This piece closes the harness side of the upper arm's fork on a small welding robot. The leads must be reachable for service, and spatter and dust kept off them.

From the shoulder axis (x back, z up), the fork's flat rim follows tangent arcs (x, z, radius; minus is hollow): (66, 85, 25), (98, 64, 22), (13, 171, 150), (107.8, 236.6, 52), (−140, 180, −200). It has M3 threads at (102, 282.5), (61.5, 231), (66, 156), (59, 69), (145, 108) and (157, 197).

The tallest thing inside is a cable clip at (104, 152), 13.2 mm above the rim; leads curl round the elbow axis up to 12 mm. Outside, stay within 31 mm of the rim. A sponge seal lies between, to be held at 1 mm; it pushes back with 0.13 N/mm. Yearly number: 200.

The clip decides the height. An inner face 14.5 mm above the rim clears it by 1.3 mm, and with a 2.5 mm wall the outside is at 17 mm, well inside the 31 allowed.

Printed PA12 suits a shell of this size at 200 a year, with no mould to pay off. The sides stand nearly upright for 2 mm, where they press on the seal. They then lean in by about 13 mm over the remaining 14, and a 7 mm radius finishes the top edge.

Six screws follow the rim. Under each, a 5.5 mm foot stands 1 mm proud of the cover's edge and lands on the casting, so the limp shell can't overload the sponge. Each head sits in a 6.2 mm pocket, 3 mm above the casting.

The model, in FreeCAD:

```python
"""Right arm cover. The origin lies on the shoulder axis, in the arm's middle plane; the fork's rim is at y = 79, and the cover stands out from it toward +y."""

import math
import FreeCAD as App
import Part
from FreeCAD import Vector

ARM_LENGTH, ARM_LEAN = 260, 24.5
J3 = (ARM_LENGTH * math.sin(math.radians(ARM_LEAN)), ARM_LENGTH * math.cos(math.radians(ARM_LEAN)))
COVER_WALL = 2.5
SPONGE = 1
COVER_FOOT = 5.5
FORK_SIDE = 79
FORK_FACE = 96
FORK_R = 52
FORK = [(66, 85, 25), (98, 64, 22), (13, 171, 150), (*J3, FORK_R), (-140, 180, -200)]
FORK_BEVEL = 0.95
ARM_SCREWS = [(102, 282.5), (61.5, 231), (66, 156), (59, 69), (145, 108), (157, 197)]
ACROSS = Vector(0, 1, 0)


def bends(corners, y, inset=0):
    """For each corner circle: where the outline meets it, the middle of its arc, and where it leaves."""
    normals, found = [], []
    for (ua, va, ra), (ub, vb, rb) in zip(corners, corners[1:] + corners[:1]):
        du, dv = ub - ua, vb - va
        normals.append(math.atan2(dv, du) - math.acos((ra - rb) / math.hypot(du, dv)))
    for (u, v, radius), before, after in zip(corners, normals[-1:] + normals, normals):
        r = radius - inset
        turn = after - before
        turn = turn % (2 * math.pi) if r > 0 else -(-turn % (2 * math.pi))
        found.append([Vector(u + r * math.cos(a), y, v + r * math.sin(a)) for a in (before, before + turn / 2, after)])
    return found


def outline(corners, y, inset=0):
    arcs, edges = bends(corners, y, inset), []
    for arc, following in zip(arcs, arcs[1:] + arcs[:1]):
        edges += [Part.Arc(*arc).toShape(), Part.LineSegment(arc[2], following[0]).toShape()]
    return Part.Wire(edges)


def slab(corners, levels):
    """An outline of the XZ plane, lofted across the robot through (y, inset) levels."""
    return Part.makeLoft([outline(corners, y, inset) for y, inset in levels], True, True)


def flat_edges(shape, y):
    return [e for e in shape.Edges if abs(e.CenterOfMass.y - y) < 0.01]


def arm_cover_form(wall=0):
    rim, face = FORK_SIDE + SPONGE, FORK_FACE - wall
    form = slab(FORK, [(rim - bool(wall), wall), (rim + 2, wall + 0.1), (face, wall / 3 + FORK_BEVEL * (FORK_FACE - rim - 2))])
    return form.makeFillet(7 - wall, flat_edges(form, face))


def hollow_cover(form, room, rim, seat, screws):
    """A shell with a boss and a sunk seat for each screw."""
    bosses = [Part.makeCylinder(4.6, 40, Vector(x, rim - 5, z), ACROSS) for x, z in screws]
    feet = [Part.makeCylinder(COVER_FOOT / 2, SPONGE + 0.5, Vector(x, rim - SPONGE, z), ACROSS) for x, z in screws]
    holes = []
    for x, z in screws:
        shank = Part.makeCylinder(1.7, 21, Vector(x, seat - 20, z), ACROSS)
        head = Part.makeCylinder(3.1, 40, Vector(x, seat, z), ACROSS)
        holes.append(shank.fuse(head))
    # The bosses are what the room leaves standing
    cover = form.cut(room.cut(bosses))
    return cover.multiFuse(feet).removeSplitter().cut(holes).removeSplitter()


result = hollow_cover(arm_cover_form(), arm_cover_form(COVER_WALL), FORK_SIDE + SPONGE, FORK_SIDE + SPONGE + 2, ARM_SCREWS)
Part.show(result)
```
